**Background:** a round stainless terminal box on a food conveyor's motor is closed by a flat steel cover. This part seals the joint.

**Requirements**

- Box rim: flat, 94 mm outside diameter, 3 mm wide at its narrowest.
- Four posts, 9 mm across, stand flush with the rim and merge with it inside. They are centred on a radius of 41 mm, 90 degrees apart, and have blind M4 threads.
- Cover: 94 mm across and 4 mm thick, with 4.5 mm holes over the posts. Its screws draw it down to 0.8 mm above the rim.
- Water can creep in under the screw heads, and must not get from there into the box.
- IP66: strong jets and detergent. Traces of gear oil may reach it in service.
- The cover comes off for wiring, so the part must be easy to lay in place.
- One per motor, 2,000 a year.

Water has two ways in: across the rim, and down the cover's screw holes. One flat piece stops both.

A ring of 94 mm outside and 86 mm inside covers the rim where it is 3 mm wide and overhangs it there by 1 mm inward, so a shift of up to 1 mm still leaves at least 2 mm sealed all round. At each screw the ring widens into an ear 11 mm across, on a post of 9 mm. The rubber is pressed all round the 4.5 mm hole, and water that follows a screw ends in the blind thread. The screws also hold the gasket in place while the cover goes on.

The sheet is 1 mm thick. Closed to 0.8 mm it is squeezed by 20%, enough to follow the machined rim without being crushed.

NBR withstands the gear oil and is sold as sheet. The outline is flat and of one thickness, so a steel-rule die cuts it with its holes in one stroke, and 2,000 a year need no mould.

The part in CadQuery (millimetres):

```python
"""Cover gasket."""

import math
import cadquery as cq

CLEARANCE = {3: 3.4, 4: 4.5, 5: 5.5}
BOX_D = 94
COVER_SCREW_R = 41
GASKET_T = 1
COVER_SCREWS = [(COVER_SCREW_R * math.cos(a), COVER_SCREW_R * math.sin(a)) for a in map(math.radians, range(45, 360, 90))]
GASKET_BORE, GASKET_EAR_D = 86, 11

ears = cq.Workplane("XY").pushPoints(COVER_SCREWS).circle(GASKET_EAR_D / 2).extrude(GASKET_T)

gasket = (
    cq.Workplane("XY")
    .circle(BOX_D / 2)
    .circle(GASKET_BORE / 2)
    .extrude(GASKET_T)
    .union(ears)
    .faces(">Z")
    .workplane(origin=(0, 0, 0))
    .pushPoints(COVER_SCREWS)
    .hole(CLEARANCE[4])
)

result = gasket
```
